This end cover closes two air cylinders lying side by side and swaps their air over. Datum: middle of the bottom edge of the body's end face, y across, z up. Sizes in mm.

- Body end: 50 x 34, with 15 bores at (±12, 15.5).
- Air arrives through 3 mm passages at (±20, 29). Each must feed the bore on the opposite side, kept apart from the other, with no outside pipes; 8 cm³/s each.
- A 5 mm stub on each piston's axis comes 0.3 past the end face, or 1.0 past it when a stop bolt at the cylinders' other end is out.
- Gasket cord, 1 wide and 1.5 high when free: radius 8.5 round each bore, radius 3 round each line from (±17.8, 29) to (±20, 29), with straight ties between neighbouring loops.
- Four M4 x 12 cap screws at (±8.5, 30.3) and (±17.5, 4); body threads 8.5 deep.
- Switch grooves at (±22.5, 9) and (±22.5, 22) stay open.
- 0.7 MPa, proof 1.0. Room outward: 15.
- Yearly need: 10,000.

The air has to cross inside the cover, and no straight-pull die can form that. I die-cast A380, 9.5 mm thick, with every pocket that a core can leave, and drill the rest. Cored inlets 5.5 mm deep meet the passages. From each, a 2 mm drilling drops to a 3 mm cross drilling, which ends in a cored pocket of the opposite chamber.

Both cross drillings lie at mid-thickness and start near the bores' height, so they would collide if level. One rises 5° and the other dips 5°, which keeps 2.3 mm between them. The four mouths have stepped seats for 2.5 and 3.5 mm steel balls, pressed in and staked.

The chambers are 1.2 mm deep, which clears the stubs by 0.9 mm, and still by 0.2 mm with a stop bolt out. The gasket groove is 1.2 mm deep, so the cord is squeezed 20% when the faces meet. Screw pockets leave a 4.8 mm floor and put 7.2 mm of screw into the body. Notches 4.6 mm wide continue the switch grooves.

The part in CadQuery (millimetres):

```python
"""Plain cover."""

import math
import cadquery as cq

DRILL_POINT = 140
BODY_W = 50
BODY_H = 34
BORE_Y = 12
BORE_Z = 15.5
PASSAGE_D, PASSAGE_Y, PASSAGE_Z = 3, 20, 29  # carries air to this cover
SWITCH_ZS = (9, 22)
COVER_T, COVER_CORNER, COVER_EDGE = 9.5, 0.9, 0.5
DRAFT, POCKET_DRAFT, CORE_DRAFT = 1.5, 3, 8
NOTCH_W, NOTCH_Y = 4.6, 22.7
COVER_HOLE_D = 4.5
TOP_SCREW, LOW_SCREW = (8.5, 30.3), (17.5, 4)  # across, up
POCKET_W, POCKET_FLOOR = 7.5, 4.8
CHAMBER_D = 13.8
PLAIN_CHAMBER_DEPTH = 1.2
CORE_R = 0.6
CORE_DEPTH = 6
PLAIN_CORES = ((4, 20, 5, 0), (26.8, 10, 7, 90))  # clear of the cross drillings
WEB_CORE_L, WEB_CORE_W = 22, 4  # over the cross drillings, so only as deep as the chambers
GROOVE_W = 1.5
GROOVE_DEPTH = 1.2
GASKET_BORE_R, GASKET_PASSAGE_R = 8.5, 3  # centre line
AIR_D, AIR_Y = 2, 17.8  # the upright drillings lie this far out
INLET_DEPTH, INLET_DRAFT = 5.5, 4.5  # cored, from each passage to its upright drilling
DRILLING_PLANE = COVER_T / 2
DROP_BALL_D, CROSS_D, CROSS_BALL_D = 2.5, 3, 3.5
BALL_GRIP, BALL_SUNK = 0.05, 0.75  # press fit; the centre lies this share of the radius under the staked floor
SPOT_D, SPOT_DEPTH = 5.3, 0.9
CROSS_OFFSET, CROSS_SLOPE, CROSS_L = 0.5, 5, 33.3  # the one from -x rises and the one from +x dips, so they run side by side 2.3 apart
OUTLET_AT, OUTLET_L, OUTLET_W, OUTLET_DEPTH = 36, 9, 4.6, 6.6  # cored in each chamber's floor, along the cross drilling that ends in it
SIDES = (-1, 1)
BORES = [(s * BORE_Y, BORE_Z) for s in SIDES]
INLETS = [(s * (AIR_Y + PASSAGE_Y) / 2, PASSAGE_Z) for s in SIDES]
COVER_SCREWS = [(s * across, up) for across, up in (TOP_SCREW, LOW_SCREW) for s in SIDES]
SIDE_FACE = BODY_W / 2 - DRILLING_PLANE * math.tan(math.radians(DRAFT))
TOP_FACE = BODY_H - DRILLING_PLANE * math.tan(math.radians(DRAFT))


def polar(radius, angle):
    return radius * math.cos(math.radians(angle)), radius * math.sin(math.radians(angle))


CROSS_RISE = CROSS_OFFSET + (SIDE_FACE - AIR_Y) * math.tan(math.radians(CROSS_SLOPE))
DROPS = [{"at": (s * AIR_Y, TOP_FACE), "out": (0, 1), "d": AIR_D, "depth": TOP_FACE - BORE_Z + s * CROSS_RISE, "ball": DROP_BALL_D} for s in SIDES]
CROSSES = [{"at": (s * SIDE_FACE, BORE_Z - s * CROSS_OFFSET), "out": polar(s, CROSS_SLOPE), "d": CROSS_D, "depth": CROSS_L, "ball": CROSS_BALL_D} for s in SIDES]


def point_length(d):
    return d / 2 / math.tan(math.radians(DRILL_POINT / 2))


def cored(outline, depth, draft=CORE_DRAFT):
    """The room that a core leaves above z = 0, drafted and with a rounded floor."""
    return outline.extrude(depth, taper=draft).faces(">Z").edges().fillet(CORE_R)


def cover_blank(lightening):
    """The casting before its chambers and air pockets: x across, y up, the sealing face at z = 0."""
    outline = (
        cq.Sketch()
        .push([(0, BODY_H / 2)])
        .rect(BODY_W, BODY_H)
        .reset()
        .vertices()
        .chamfer(COVER_CORNER)
        .reset()
        .push([(s * BODY_W / 2, z) for s in SIDES for z in SWITCH_ZS])
        .slot(2 * (BODY_W / 2 - NOTCH_Y), NOTCH_W, mode="s")
        .reset()
    )
    pockets = (
        cq.Workplane("XY", origin=(0, 0, POCKET_FLOOR))
        .pushPoints([(across, up + math.copysign(POCKET_W / 2, up - BORE_Z)) for across, up in COVER_SCREWS])
        .slot2D(2 * POCKET_W, POCKET_W, 90)
        .extrude(COVER_T - POCKET_FLOOR, taper=-POCKET_DRAFT)
    )
    cover = (
        cq.Workplane("XY")
        .placeSketch(outline)
        .extrude(COVER_T, taper=DRAFT)
        .faces(">Z")
        .edges()
        .chamfer(COVER_EDGE)
        .cut(pockets)
    )
    for up, length, width, turn in lightening:
        cover = cover.cut(cored(cq.Workplane("XY").pushPoints([(0, up)]).slot2D(length, width, turn), CORE_DEPTH))
    return cover


def plain_casting():
    chambers = (
        cq.Workplane("XY")
        .pushPoints(BORES)
        .circle(CHAMBER_D / 2)
        .pushPoints([(0, BORE_Z)])
        .slot2D(WEB_CORE_L, WEB_CORE_W, 90)
    )
    inlets = cq.Workplane("XY").pushPoints(INLETS).slot2D(PASSAGE_Y - AIR_Y + PASSAGE_D, PASSAGE_D)
    outlets = (
        cq.Workplane("XY")
        .pushPoints([tuple(a - o * OUTLET_AT for a, o in zip(way["at"], way["out"])) for way in CROSSES])
        .slot2D(OUTLET_L, OUTLET_W, CROSS_SLOPE)
    )
    return (
        cover_blank(PLAIN_CORES)
        .cut(cored(chambers, PLAIN_CHAMBER_DEPTH))
        .cut(cored(inlets, INLET_DEPTH, INLET_DRAFT))
        .cut(cored(outlets, OUTLET_DEPTH))
    )


def gasket_links():
    """The straight cords that tie the loops into one gasket, as pairs of ends."""
    links = [(cq.Vector(GASKET_BORE_R - BORE_Y, BORE_Z), cq.Vector(BORE_Y - GASKET_BORE_R, BORE_Z))]
    for s in SIDES:
        bore, inlet = cq.Vector(s * BORE_Y, BORE_Z), cq.Vector(s * AIR_Y, PASSAGE_Z)
        way = (inlet - bore).normalized()
        links.append((bore + way * GASKET_BORE_R, inlet - way * GASKET_PASSAGE_R))
    return links


def gasket_band(width):
    band = (
        cq.Sketch()
        .push(BORES)
        .circle(GASKET_BORE_R + width / 2)
        .circle(GASKET_BORE_R - width / 2, mode="s")
        .push(INLETS)
        .slot(PASSAGE_Y - AIR_Y, 2 * GASKET_PASSAGE_R + width)
        .slot(PASSAGE_Y - AIR_Y, 2 * GASKET_PASSAGE_R - width, mode="s")
    )
    for a, b in gasket_links():
        angle = math.degrees(math.atan2(b.y - a.y, b.x - a.x))
        band = band.push([(a + b) * 0.5]).rect((b - a).Length, width, angle)
    return band.reset().clean()


def ball_seat(way):
    """Depths under the face: the floor before staking, the ball's centre, and the step that the ball is pressed onto."""
    r = way["ball"] / 2
    centre = SPOT_DEPTH + BALL_SUNK * r
    lip = (math.sqrt(2) - BALL_SUNK) * r
    lip_volume = math.pi * (r - lip) ** 2 * (2 * r + lip) / 3
    return SPOT_DEPTH - lip_volume / (math.pi * (SPOT_D ** 2 / 4 - r ** 2)), centre, centre + math.sqrt(r ** 2 - way["d"] ** 2 / 4)


def plugged_drilling(way, staked):
    """The room of a drilling with its ball seat. Staking sinks the spot face and closes a 45 degree lip over the ball."""
    floor, centre, step = ball_seat(way)
    seat, r, apex = (way["ball"] - BALL_GRIP) / 2, way["d"] / 2, math.sqrt(2) * way["ball"] / 2 - centre
    mouth = [(SPOT_D / 2, -SPOT_DEPTH), (apex + SPOT_DEPTH, -SPOT_DEPTH), (seat, apex - seat)] if staked else [(SPOT_D / 2, -floor), (seat, -floor)]
    profile = [(0, 1), (SPOT_D / 2, 1), *mouth, (seat, -step), (r, -step), (r, -way["depth"]), (0, -way["depth"] - point_length(way["d"]))]
    # Local x is the radius and local y points out of the cover along the drilling
    out_x, out_y = way["out"]
    section = cq.Plane(origin=(*way["at"], DRILLING_PLANE), xDir=(0, 0, 1), normal=(-out_y, out_x, 0))
    return cq.Workplane(section).polyline(profile).close().revolve(360, (0, 0, 0), (0, 1, 0))


staked = True

groove = cq.Workplane("XY").placeSketch(gasket_band(GROOVE_W)).extrude(GROOVE_DEPTH)
screw_holes = cq.Workplane("XY").pushPoints(COVER_SCREWS).circle(COVER_HOLE_D / 2).extrude(COVER_T)
cover = plain_casting().cut(groove).cut(screw_holes)
# The two air ways cross over: down from each passage, then across to the opposite bore
for way in DROPS + CROSSES:
    cover = cover.cut(plugged_drilling(way, staked))

result = cover
```
